Between two finger joints of a rehabilitation glove, one air bellows ends and the next begins. Design the piece that links them inside their shared clip and lets air through.

Datum is the clip's centre on the air axis. The clip is 18 mm long, with a 9 mm gate about 1.6 mm deep at each end. Two hooks stand beside the axis, from x -4 to 4, with 7.2 mm between their inner faces. From each end comes a soft polyethylene-copolymer cuff: bore 7.7 mm, wall 0.4 mm, 4 mm long.

Either cuff can pull with 14 N while the other is slack, and the clip has to take that. Working pressure is -0.6 to 1.2 bar, with relief at 1.4 bar. A set holds nine, so plan for 180,000 a year, pushed in by hand.

Both ends do the same job, so the joiner is symmetrical and cannot be fitted the wrong way round. It is moulded in acetal, on which the cuffs slide easily, and is 18 mm long, flush with the clip.

Each end starts with a 6.8 mm nose that enters the 7.7 mm cuff freely. An 8 mm seat follows, with a 9.6 mm barb that stretches the cuff by a quarter and seals it. The barb's back is square, so the cuff's mouth closes behind it. The clip's 9 mm gate holds the cuff down in front.

When one side pulls alone, a 9.6 mm collar bears on the hooks. The two collars stand 8.3 mm apart round the 8 mm hooks. Flats 7 mm across lie between the hooks and prevent turning.

Two pins meet in the middle and leave a 4.4 mm bore with draft. The 6.6 mm waist keeps a wall of about 1.1 mm.

The model, in OpenSCAD:

```openscad
// Joiner.

$fn = 96;

CLIP_L = 18;
HOOK_L = 8;
CUFF_L = 4;
NIPPLE_D = 8;
NIPPLE_BARB = 9.6;
NIPPLE_NOSE = 6.8;
NIPPLE_WAIST = 6.6;
NIPPLE_FLATS = 7;
NIPPLE_BORE = 4.4;
// the barb's crest from the clip's end, its ramp and its land; its back edge is sharp, R0.1 at most
NIPPLE_CREST = 2.4;
NIPPLE_RAMP = 0.9;
NIPPLE_LAND = 0.1;
INNER_DRAFT = 0.55;
eps = 0.01;

module block(x0, x1, y0, y1, z0, z1) {
    translate([x0, y0, z0]) cube([x1 - x0, y1 - y0, z1 - z0]);
}

// The body that a half outline, given as [x, radius], sweeps about x together with its mirror image.
module spun(outline) {
    rotate([0, 90, 0])
        rotate_extrude()
            polygon(concat(
                [for (p = outline) [p[1], p[0]]],
                [for (i = [len(outline) - 1 : -1 : 0]) [outline[i][1], -outline[i][0]]]
            ));
}

// The hole that two drafted pins leave, which meet at x = 0; each has diameter d at its mouth.
module cored(d, depth) {
    slope = tan(INNER_DRAFT);
    spun([
        [0, d / 2 - depth * slope],
        [depth + eps, d / 2 + eps * slope],
        [depth + eps, 0]
    ]);
}

// Half outline of a nipple where the cuff lies on it, from its collar over the barb; x = 0 is the clip's end.
function nipple_seat() =
    let (back = -NIPPLE_CREST - NIPPLE_LAND)
    [
        [-CUFF_L, NIPPLE_D / 2],
        [back - 0.1, NIPPLE_D / 2],
        [back, NIPPLE_BARB / 2],
        [-NIPPLE_CREST, NIPPLE_BARB / 2],
        [NIPPLE_RAMP - NIPPLE_CREST, NIPPLE_D / 2]
    ];

// Half outline of the head that a cuff is stretched over: its collar stops the cuff and bears on the clip's hooks,
// and its barb traps the cuff behind the clip's gate.
function cuff_head() =
    let (x = HOOK_L / 2 + 0.1, end = CLIP_L / 2)
    concat(
        [
            [x, NIPPLE_WAIST / 2],
            [x + 0.05, NIPPLE_BARB / 2],
            [end - CUFF_L - 0.05, NIPPLE_BARB / 2]
        ],
        [for (p = nipple_seat()) [end + p[0], p[1]]],
        [
            [end - 0.8, NIPPLE_D / 2],
            [end, NIPPLE_NOSE / 2],
            [end, 0]
        ]
    );

// They lie between the clip's hooks, and keep the joiner from turning.
module waist_flats(length) {
    block(-0.3 - HOOK_L / 2, length + 0.3 - HOOK_L / 2, -NIPPLE_FLATS / 2, NIPPLE_FLATS / 2, -2, 2);
}

module joiner() {
    difference() {
        union() {
            spun(cuff_head());
            waist_flats(HOOK_L);
        }
        cored(NIPPLE_BORE, CLIP_L / 2);
    }
}

joiner();
```
